Guide rollers carry the tilting load of a telescopic lift mast. Each sits on a short axle that stands out from a 20 mm steel web with a 36 mm bore. Design this axle.

- Datum: the web's face on the roller's side.
- Roller: bought, 30 mm wide, 45 mm bore. It sits on a 2 mm shim against the web.
- Inside the roller's bore is a round holder of 35.6 mm for a small side roller. It reaches in to 6.5 mm from the web. A 4 mm cover closes the bore's outer end.
- Load: 16.4 kN across the axle, at the roller's middle, 17 mm from the web.
- Other rollers run along the web's far side, so nothing may stand out there.
- The roller must come off for replacement; the axle stays for the mast's life.
- 2,400 a year.

Since nothing may stand out behind the web, a nut or bolt head is ruled out. The stub is welded in from behind. A 35.8 mm pilot fits the bore, and a 7 mm bevel at its end takes the weld. The end lies 1 mm below the web's far face, so the weld can be dressed flush.

The 45.02 mm journal is larger than the bore, so its shoulder bears on the web and sets the depth. The roller is pressed on. The journal ends 1.5 mm short of the roller's cover.

A pocket of 36 mm, down to 5 mm from the web, takes the side roller's holder and leaves a 4.5 mm wall. The pilot has 0.2 mm of play in the bore, so the load's lever runs on to the weld, and that is the weakest place. The weld's middle lies 15.5 mm behind the web's face: 16.4 kN × 32.5 mm = 533 N·m. If the shoulder took none of this, a 7 mm weld round the 36 mm bore would bear 75 MPa in shear, besides 21 MPa from the load itself; S355 yields in shear at about 200 MPa. The pilot would bear 106 MPa in bending where the bevel starts, 29 mm from the load. Every lift loads the weld anew, so it must be fused down to the bevel's root.

S355 bar welds well and turns easily. Journal and pocket are cut first, in one holding, so they run true to each other.

The model, in build123d:

```python
"""Roller stub. Welded from behind in its bevel, and dressed flush there. The pocket takes the side roller's holder."""

from build123d import *

RAIL_WALL = 20
ROLLER_W = 30
ROLLER_BORE = 45
ROLLER_COVER = 4
ROLLER_SHIM = 2
STUB_PILOT, STUB_BEVEL, STUB_POCKET, STUB_FLOOR = 36, 7, 36, 5
ADD = Mode.ADD
CUT = Mode.SUBTRACT


def rounds(d, start, end, at=((0, 0),), plane=Plane.XY, mode=ADD):
    """Round bosses at points of a plane, from start to end along its normal."""
    with Locations(*[plane.location * Pos(u, v, (start + end) / 2) for u, v in at]):
        Cylinder(d / 2, abs(end - start), mode=mode)


def holes(d, start, end, at=((0, 0),), plane=Plane.XY):
    rounds(d, start, end, at, plane, CUT)


def outline(corners):
    """A polygon; a corner's third number is its radius."""
    turning = sum(a[0] * b[1] - a[1] * b[0] for a, b in zip(corners, corners[1:] + corners[:1]))
    with BuildSketch() as sketch:
        Polygon(*[c[:2] for c in corners[::1 if turning > 0 else -1]], align=None)
        for x, y, radius in (c for c in corners if len(c) == 3):
            fillet(sketch.vertices().sort_by_distance((x, y, 0))[0], radius)
    return sketch.sketch


def turned(profile, plane=Plane.XY, mode=ADD):
    """A profile of (diameter, height) revolved about a plane's normal."""
    half = plane.location * (Plane.XZ * outline([(d / 2, *rest) for d, *rest in profile]))
    revolve(half, Axis(plane.origin, plane.z_dir), mode=mode)


back, tip, pilot, journal = 1 - RAIL_WALL, ROLLER_SHIM + ROLLER_W - ROLLER_COVER - 1.5, STUB_PILOT - 0.2, ROLLER_BORE + 0.02
with BuildPart() as stub:
    turned([(0, back), (pilot - 2 * STUB_BEVEL, back), (pilot, back + STUB_BEVEL), (pilot, 0), (journal, 0), (journal, tip - 1), (ROLLER_BORE - 1, tip), (0, tip)])
    holes(STUB_POCKET, STUB_FLOOR, tip)

result = stub.part
```
